Two roller switches on a base plate tell the controller that a sliding cradle has reached either end. This part, under the cradle floor, works both; 10 are needed a year.

Datum: floor's underside at the cradle's middle, on the part's own centre line; y back.

- Floor: M3 threads at y 14 and 28; 4 mm dowels at y 5 and 37; floor ends at y 42.5
- Rollers: 4.8 mm across, 3 mm wide, centred 21.8 mm below the floor; they stand on the left and are pressed sideways, further to the left
- A roller stands at y 103 at the front end of travel and at y 113 at the rear end; both must be pressed there, and stay pressed for 4 mm of overrun
- Pressed position: contact 5 mm left of the centre line; free rollers reach 2.4 mm further right
- Each switch is set with the cradle at that end of travel: slid in until it clicks, then 0.4 mm further
- In between, rollers pass beneath the part untouched
- Base plate: 29 mm below the floor
- Sliding blocks start 15.5 mm to the right

One cam serves both switches if it reaches far enough back. I mill the dog in one piece from 6061-T6: a 10 mm wide pad under the floor, an arm 8 mm thick running back to y 118, and a foot hanging from its end.

The foot's left side is the cam. An 8 mm land, from y 104 to 112, holds the roller down. A ramp on each side, 6 mm long and 3.5 mm high, leads it on from either direction at about 30°. At each end of travel the roller is 1 mm short of the land and already pressed: on the land's corner it stands 2.4 - √(2.4² - 1²) = 0.2 mm short of its full press, and its switch is set right there, 0.4 mm beyond the click. The overrun carries it onto the land, 0.6 mm beyond the click.

The arm's underside is 18 mm below the floor, and the rollers' upper edges are about 20 mm below. They pass freely. For the same reason the M3 heads sink 4 mm into the arm.

The foot ends 1.5 mm above the base. Two dowels, 32 mm apart, keep the long arm straight, so the switching points stay put.

The model, in build123d:

```python
"""Switch dog."""

import math
from build123d import *

PLATE = 15  # stock of the frame and the cradle
LEAD_IN = 0.4  # at the mouth of every seat
CORE = {2: 1.6, 2.5: 2.05, 3: 2.5, 4: 3.3, 5: 4.2}  # tap drills
CLEAR = {2: 2.4, 3: 3.4, 4: 4.5, 5: 5.5, 6: 6.6}
CBORE = {2: 4.5, 3: 6, 4: 8, 5: 10, 6: 10.5}
RUN_OUT = {2: 1, 2.5: 1, 3: 1, 4: 1.5, 5: 1.5}  # thread beyond a screw's tip
CHIP_ROOM = {2: 1, 2.5: 1.5, 3: 1.5, 4: 2, 5: 2}  # drilled beyond the thread
DRILL_POINT = 140
DOWEL_D = 4
DOWEL_HOLE = 7.5
TIGHT = 0.02  # seats of bearings and pressed dowels lie so much under size
PILLOW_LOW = 1.5
PILLOW_TOP = 18
CARRIAGE_T = 11
DOG_X, DOG_W, DOG_T, DOG_PAD, DOG_TIP, DOG_SINK, DOG_SCREW_Y, DOG_DOWEL_Y = -52, 10, 8, (42, 10), 118, 4, (14, 28), (5, 37)
CAM_LAND, CAM_RAMP, CAM_RISE = 8, 6, 3.5  # the dog's foot passes the limit switches' rollers


def tan(degrees):
    return math.tan(math.radians(degrees))


def facing(point, way):
    """A place whose z axis points along way."""
    return Plane(origin=point, z_dir=way).location


Z = Vector(0, 0, 1)
HERE = Location()
TURNED_OVER = Rot(180, 0, 0)
CARRIAGE_Z = PLATE + PILLOW_TOP
FLOOR_Z = CARRIAGE_Z + CARRIAGE_T
CAM_H = FLOOR_Z - DOG_PAD[1] - DOG_T - PLATE - PILLOW_LOW
DOG_AT = Pos(DOG_X, 0, FLOOR_Z)
LAND_Y = (DOG_TIP - CAM_RAMP - CAM_LAND, DOG_TIP - CAM_RAMP)
DOWN = (Align.CENTER, Align.CENTER, Align.MAX)


def bore(places, d, depth, lead_in=0):
    """Flat-bottomed holes down the z axis of each place."""
    with Locations(*places):
        Cylinder(d / 2, depth, align=DOWN, mode=Mode.SUBTRACT)
        if lead_in:
            Cone(d / 2, d / 2 + lead_in, lead_in, align=DOWN, mode=Mode.SUBTRACT)


def drill(places, d, depth, lead_in=0):
    """Blind holes that end in the drill's point."""
    bore(places, d, depth, lead_in)
    with Locations(*[place * Pos(0, 0, -depth) for place in places]):
        Cone(0, d / 2, d / 2 / tan(DRILL_POINT / 2), align=DOWN, mode=Mode.SUBTRACT)


def tap(places, d, depth):
    bore(places, d, depth)
    drill(places, CORE[d], depth + CHIP_ROOM[d])


class Screws:
    """Like screws: their heads bear at points, face toward way, and clamp grip of the near piece."""

    def __init__(self, d, length, grip, points, way, standard="ISO4762"):
        self.d, self.length, self.grip, self.standard = d, length, grip, standard
        self.seats = [facing(point, way) for point in points]

    def seen_from(self, place, frames=(HERE,)):
        return [place.inverse() * frame * seat for frame in frames for seat in self.seats]

    def clear(self, place=HERE, sink=0, frames=(HERE,), lead_in=0):
        """Their holes in the near piece, which lies at place."""
        seats = self.seen_from(place, frames)
        bore(seats, CLEAR[self.d], self.grip)
        if sink:
            bore([seat * Pos(0, 0, sink) for seat in seats], CBORE[self.d], sink, lead_in)
        if self.standard == "ISO10642":
            with Locations(*seats):
                Cone(self.d / 2, 1.12 * self.d, 0.62 * self.d, align=DOWN, mode=Mode.SUBTRACT)

    def tap(self, place=HERE, through=0, frames=(HERE,)):
        """Their threads in the far piece."""
        mouths = [seat * Pos(0, 0, -self.grip) for seat in self.seen_from(place, frames)]
        if through:
            bore(mouths, self.d, through)
        else:
            tap(mouths, self.d, self.length - self.grip + RUN_OUT[self.d])


class Dowels:
    """Dowels at points of a joint's face: pressed into one piece, they point toward way and slip into the other."""

    def __init__(self, points, way):
        self.seats = [facing(point, way) for point in points]

    def press(self, place=HERE, frames=(HERE,)):
        drill([place.inverse() * frame * seat for frame in frames for seat in self.seats], DOWEL_D - TIGHT, DOWEL_HOLE, LEAD_IN)

    def slip(self, place=HERE, frames=(HERE,)):
        drill([place.inverse() * frame * seat * TURNED_OVER for frame in frames for seat in self.seats], DOWEL_D + TIGHT, DOWEL_HOLE, LEAD_IN)


DOG_GRIP = DOG_PAD[1] + DOG_T - DOG_SINK  # the heads are sunk, for the rollers pass under them
DOG_SCREWS = Screws(3, 20, DOG_GRIP, [(DOG_X, y, FLOOR_Z - DOG_GRIP) for y in DOG_SCREW_Y], -Z)
DOG_DOWELS = Dowels([(DOG_X, y, FLOOR_Z) for y in DOG_DOWEL_Y], -Z)

half, heel = DOG_W / 2, LAND_Y[0] - CAM_RAMP
with BuildPart() as dog:
    Box(DOG_W, *DOG_PAD, align=(Align.CENTER, Align.MIN, Align.MAX))
    with Locations((0, 0, -DOG_PAD[1])):
        Box(DOG_W, DOG_TIP, DOG_T, align=(Align.CENTER, Align.MIN, Align.MAX))
    with BuildSketch(Plane.XY.offset(-DOG_PAD[1] - DOG_T)):
        Polygon((half, heel), (half, DOG_TIP), (CAM_RISE - half, DOG_TIP), (-half, LAND_Y[1]), (-half, LAND_Y[0]), (CAM_RISE - half, heel), align=None)
    extrude(amount=-CAM_H)
    DOG_SCREWS.clear(DOG_AT, DOG_SINK)
    DOG_DOWELS.slip(DOG_AT)

result = dog.part
```
